- Two of these, turned 180° to each other about the plug's axis, latch a plug into a coupling socket. Each is pushed by a button on one side and must free the plug on the other.
- Datum: plug axis and the plate's mid-plane.
- Plug: collar 24.6 diameter with a square rear wall, then a groove 22 diameter and 5.9 long.
- Socket slot: 29.3 wide and 4.2 high at the axis, opening 0.75° per face outward. On the latching side two ledges, at 7 and 10, stop the return; beyond them the slot is 31.3 wide.
- Button: two hooks 12.6 either side of centre, ends at 16.2, with a 0.7 catch step at 19.
- Travel 1.65 with both buttons pressed; the collar must then pass.
- 100 N along the axis on one plate alone.
- Acid fumes, no metal, 5 to 50 °C.
- 10,000 a year.

The plate is dry but loaded, so it is ETFE: stronger than PFA and proof against the fumes. It is injection moulded, with a parting that steps between the two arms.

The jaw's edge lies 11.05 mm from the axis and catches the 12.3 collar by 1.25. After 1.65 of travel it stands at 12.7 and clears by 0.4 at its middle. A sloping lead-in starts at 12.5, so an entering collar cams the jaw open.

A recess 0.6 deep in the rear face gives a second, lower ledge for a jaw that has not closed fully. The upper ledge is then 0.8 wide: 100 N / (0.8 × 17.6) = 7 MPa.

Both plates share one slot, so the arms are half-lapped, each 1.9 thick, one above the mid-plane and one below. The jaw itself is 4.2 thick, because the slot is wider there.

Barbs on the arms snap behind the button's steps, and shoulders take its push. One ear is longer to suit the deeper ledge, so an inverted plate stops 3 mm short.

The part in build123d (millimetres):

```python
"""Lock plate. The jaw lies at +y. Its arms lap past the other plate's, one above and one below, to the button at -y.
One ear is longer: a plate put in upside down stops 3 short and cannot reach its button."""

from build123d import *

EDGE = 0.3  # broken edges
PLAY = 0.3  # across a running fit
COLLAR_D = 24.6
OVER_BUTTONS = 51
BUTTON_W = 31
BUTTON_T = 4
BUTTON_BACK = OVER_BUTTONS / 2 - BUTTON_T
TRAVEL, PINCH = 1.8, 1.65  # one button alone, to the pocket's floor; both together, to the ears of the opposite plates
POCKET_Y = 14.4
LEDGE_Y = 10
KEY_Y = 7
HOOK_Y = POCKET_Y + TRAVEL
PLATE_W, PLATE_T, LAP_GAP, EAR_Y = 29, 4, 0.2, HOOK_Y - 2 * PINCH
JAW_R, JAW_OFFSET, JAW_W, JAW_BACK, JAW_LEAD = 12.5, 1.45, 17.6, 14.5, 2.6
JAW_T = 4.2  # thicker than the arms, as the drafted slot is wider at the jaw
SAFETY_L, SAFETY_DEPTH = 0.8, 0.6  # a jaw that stands this far open still holds the collar on a second, lower catch
PRONG_IN, PRONG_OUT, BARB, BARB_Y = 9.3, 12.5, 0.7, 19
HOOK_PLAY = 0.1


def outline(*points, plane=Plane.XY):
    with BuildSketch(plane) as sketch:
        with BuildLine():
            Polyline(*points, close=True)
        make_face()
    return sketch.sketch


tip, shoulder = PLAY - BUTTON_BACK, HOOK_PLAY - HOOK_Y
with BuildPart() as plate:
    with BuildSketch():
        Circle(JAW_BACK)
        Rectangle(JAW_W, 2 * EAR_Y)
        Rectangle(JAW_W, HOOK_Y, align=(Align.CENTER, Align.MIN), mode=Mode.INTERSECT)
    extrude(amount=JAW_T / 2, both=True)
    # The button's hook lies between barb and shoulder, and pushes in line with the arm's neck
    for side, ear in (Plane.XY, KEY_Y), (Plane.XY.rotated((0, 180, 0)), LEDGE_Y):
        extrude(outline((JAW_W / 2, 0), (PRONG_IN, 0), (PRONG_IN, tip), (PRONG_OUT - EDGE, tip),
                        (PRONG_OUT + BARB, -BARB_Y - 0.5), (PRONG_OUT + BARB, -BARB_Y), (PRONG_OUT, -BARB_Y),
                        (PRONG_OUT, shoulder), (PLATE_W / 2, shoulder), (PLATE_W / 2, ear), (BUTTON_W / 2, ear),
                        (BUTTON_W / 2, EAR_Y), (JAW_W / 2, EAR_Y), plane=side.offset(-PLATE_T / 2)), (PLATE_T - LAP_GAP) / 2, dir=side.z_dir)
    with BuildSketch(), Locations((0, -(JAW_OFFSET + TRAVEL) / 2)):
        SlotCenterToCenter(TRAVEL - JAW_OFFSET, 2 * JAW_R, rotation=90)
    extrude(amount=PLATE_T, both=True, mode=Mode.SUBTRACT)
    # Lead-in for the collar, across jaw and front arm
    with BuildSketch(Plane.XY.offset(-JAW_T / 2)), Locations((0, -EDGE)):
        Circle(JAW_R + EDGE)
    with BuildSketch(Plane.XY.offset(JAW_LEAD - JAW_T / 2)), Locations((0, -JAW_OFFSET)):
        Circle(JAW_R - 0.05)
    loft(mode=Mode.SUBTRACT)
    with Locations((0, -SAFETY_L, JAW_T / 2)):
        Cylinder(COLLAR_D / 2, 2 * SAFETY_DEPTH, mode=Mode.SUBTRACT)

result = plate.part
```
